What I need here is the small bevel pinion on a water turbine's shaft, inside a pool cleaner. It turns a 32-tooth acetal bevel gear at right angles: module 1.5 at the large end, 20 degrees, 6 mm face, profile shift −0.35. The turbine does 640 rpm and the gear must do 240.

Distances run from the point where the axes cross, in mm. The turbine shaft is a hexagon, 7.938 across flats. It ends 16 from the point, tapped M4 for a screw with a 12 mm washer that holds the pinion on. A bearing, 12 × 24 × 6, supports the pinion, its near face 26 from the point. Its inner race is 15.8 across and is all that may be touched.

Stalled, the turbine gives 0.13 N m. The pinion is flooded and gets no grease. 20,000 a year.

From 640 to 240 rpm against 32 teeth leaves 12 teeth. So few would be undercut at 20 degrees, so the pinion takes a profile shift of +0.35, which also matches the gear's −0.35.

The shift has a second use. The 8 mm hexagon bore runs under the teeth, and at their small end about 1.2 mm of wall is left over its corners. Without the shift it would be about 0.8.

Stall puts 0.13 N m / 0.008 m = 16 N on a tooth, about 6 MPa at the root. Glass-filled PBT is stiff enough for the thin wall, and it runs against acetal rather than against itself.

A short boss brings the front face to 16 mm, where the screw's washer clamps it. Behind, a hub 14.6 mm across meets the inner race, and a 12 mm journal fills the bearing. The tool parts at the back of the teeth.

CAD program (build123d, mm):

```python
"""Engine pinion."""

import math
from build123d import *

BOSS = 7.4
BEARING_BORE = 12
BEARING_W = 6
HEX_BORE = 8
FINE_MODULE = 1.5
TURBINE_TEETH, BEVEL_TEETH, BEVEL_SHIFT, BEVEL_FACE = 12, 32, 0.35, 6
PINION_BACK = 26
PINION_TOE = 16


def level(z):
    return Plane.XY.offset(z)


def polar(radius, degrees):
    return radius * math.cos(math.radians(degrees)), radius * math.sin(math.radians(degrees))


def outline(corners, grow=0.0, plane=Plane.XY):
    """A face through corners (u, v) or (u, v, radius), grown outward."""
    spots = [Vector(c[0], c[1]) for c in corners]
    sense = math.copysign(1, sum(a.cross(b).Z for a, b in zip(spots, spots[1:] + spots[:1])))
    runs = []
    for k, corner in enumerate(corners):
        come, go = (spots[k] - spots[k - 1]).normalized(), (spots[(k + 1) % len(spots)] - spots[k]).normalized()
        tip = spots[k] + (come + go).cross(Vector(0, 0, sense)) * (grow / (1 + come.dot(go)))
        turn = math.atan2(come.cross(go).Z, come.dot(go))
        if len(corner) > 2 and corner[2] and abs(turn) > 1e-3:
            radius = max(corner[2] + grow * math.copysign(1, turn * sense), 0.3)
            back = radius * math.tan(abs(turn) / 2)
            runs.append((tip - come * back, tip + (go - come).normalized() * (radius / math.cos(turn / 2) - radius), tip + go * back))
        else:
            runs.append((tip,))
    edges = []
    for run, after in zip(runs, runs[1:] + runs[:1]):
        if len(run) == 3:
            edges.append(Edge.make_three_point_arc(*run))
        if (run[-1] - after[0]).length > 1e-5:
            edges.append(Edge.make_line(run[-1], after[0]))
    face = Face(Wire(edges))
    return plane.from_local_coords(face if sense > 0 else -face)


def half_section(corners):
    """Corners (r, z) of a round piece, to revolve about z."""
    return outline(corners, plane=Plane.XZ)


def between(*faces):
    """A solid ruled from face to face."""
    return Solid.make_loft([f.outer_wire() for f in faces], ruled=True)


def prism(corners, plane, start, end, grow=0.0, draft=0.0):
    """A prism on plane(start) that runs to plane(end), its sides opening by the draft."""
    first = outline(corners, grow, plane(start))
    if not draft:
        return Solid.extrude(first, plane(end).origin - plane(start).origin)
    return between(first, outline(corners, grow + abs(end - start) * math.tan(math.radians(draft)), plane(end)))


def peg(start, end, diameter, draft=0.0):
    """A cylinder from start to end that narrows by the draft."""
    run = Vector(end) - Vector(start)
    plane = Plane(start, z_dir=run)
    if not draft:
        return Solid.make_cylinder(diameter / 2, run.length, plane)
    return Solid.make_cone(diameter / 2, diameter / 2 - run.length * math.tan(math.radians(draft)), run.length, plane)


def hexagon(flats=HEX_BORE):
    return [polar(flats / math.sqrt(3), 60 * k) for k in range(6)]


def hex_bore(waist, *mouths):
    """The seat on a hexagon shaft: true at its waist, with draft toward both ends and a lead-in at each mouth."""
    seat = prism(hexagon(), level, waist, waist + 30, 0, 0.55) + prism(hexagon(), level, waist, waist - 30, 0, 0.55)
    return seat + [prism(hexagon(), level, z - math.copysign(0.5, z - waist), z, 0, 30) for z in mouths]


def turned(corners, at=(0, 0, 0)):
    return Solid.revolve(half_section(corners), 360, Axis.Z).moved(Location(at))


def around(count, first=0.0):
    return [first + 360 * k / count for k in range(count)]


def post(x, y, root, tip, diameter=BOSS, draft=0.7):
    """An upright boss or hole with that diameter at its tip."""
    return peg((x, y, tip), (x, y, root), diameter, -draft)


def tooth_flank(teeth, module, radii, shift=0.0, thin=0.1):
    """Half the angle of an involute tooth at each radius, in degrees; thin: backlash taken off, in modules."""
    base = teeth * module / 2 * math.cos(math.radians(20))
    involute = lambda radius: math.tan(a := math.acos(min(base / radius, 1))) - a
    pitch = (math.pi / 2 + 2 * shift * math.tan(math.radians(20)) - thin) / teeth + involute(teeth * module / 2)
    return [math.degrees(pitch - involute(r)) for r in radii]


def toothed(teeth, flank, z=0.0):
    """A face with a tooth on x; flank: (radius, half angle) at the root, the flank's start, its middle and the tip."""
    edges = []
    for angle in around(teeth):
        up, down = ([(*polar(r, angle + s * half), z) for r, half in flank] for s in (-1, 1))
        following = (*polar(flank[0][0], angle + 360 / teeth - flank[0][1]), z)
        edges += [Edge.make_line(up[0], up[1]), Edge.make_three_point_arc(*up[1:]), Edge.make_line(up[3], down[3]),
                  Edge.make_three_point_arc(*down[:0:-1]), Edge.make_line(down[1], down[0]), Edge.make_line(down[0], following)]
    return Face(Wire(edges))


def flank_of(teeth, module, shift=0.0, thin=0.1, tip=1.0, root=1.25):
    pitch = teeth * module / 2
    low, high = pitch - (root - shift) * module, pitch + (tip + shift) * module
    start = max(pitch * math.cos(math.radians(20)), low + 0.25 * module)
    radii = [low, start, start + 0.45 * (high - start), high]
    return list(zip(radii, tooth_flank(teeth, module, radii, shift, thin)))


def bevel_back(teeth, mate, shift=0.0):
    """From the apex to a bevel gear's back face."""
    return FINE_MODULE * (mate / 2 + (1.25 - shift) * teeth / math.hypot(teeth, mate)) + 1.2


def bevel(teeth, mate, shift=0.0, face=7):
    """Straight bevel teeth on their cone, with the apex at the origin and the gear below it."""
    cone = math.atan2(teeth, mate)
    virtual = teeth / math.cos(cone)
    reach = FINE_MODULE * math.hypot(teeth, mate) / 2
    heel = [(r * math.cos(cone), reach * math.cos(cone) - (r - virtual * FINE_MODULE / 2) * math.sin(cone), half / math.cos(cone))
            for r, half in flank_of(virtual, FINE_MODULE, shift, thin=0.14, tip=0.95)]
    toe, back = 1 - face / reach, bevel_back(teeth, mate, shift)
    (root_r, root_h, _), (tip_r, tip_h, _) = heel[0], heel[-1]
    star = between(*(toothed(teeth, [(r * depth / h, half) for r, h, half in heel], -depth) for depth in (tip_h * toe - 1, back)))
    return star & turned([(0, -root_h * toe), (root_r * toe - 0.4, -root_h * toe), (tip_r * toe - 0.4, -tip_h * toe + 0.3), (tip_r, -tip_h * toe + 0.3),
                          (tip_r, -back), (0, -back)])


def journal(shoulder, end):
    """A sleeve for a ball bearing, true at its shoulder, with draft and a lead-in."""
    r, way = BEARING_BORE / 2, math.copysign(0.4, end - shoulder)
    tip = r - 0.0096 * abs(end - shoulder)
    return turned([(0, shoulder), (r, shoulder), (tip, end - way), (tip - 0.4, end), (0, end)])


back = bevel_back(TURBINE_TEETH, BEVEL_TEETH, BEVEL_SHIFT)
with BuildPart() as gear:
    add(bevel(TURBINE_TEETH, BEVEL_TEETH, BEVEL_SHIFT, BEVEL_FACE))
    add([post(0, 0, -back, -PINION_BACK, 14.6), journal(-PINION_BACK, -PINION_BACK - BEARING_W), post(0, 0, -20, -PINION_TOE, 11.7)])
    add(hex_bore(-back, -PINION_BACK - BEARING_W), mode=Mode.SUBTRACT)

result = gear.part
```
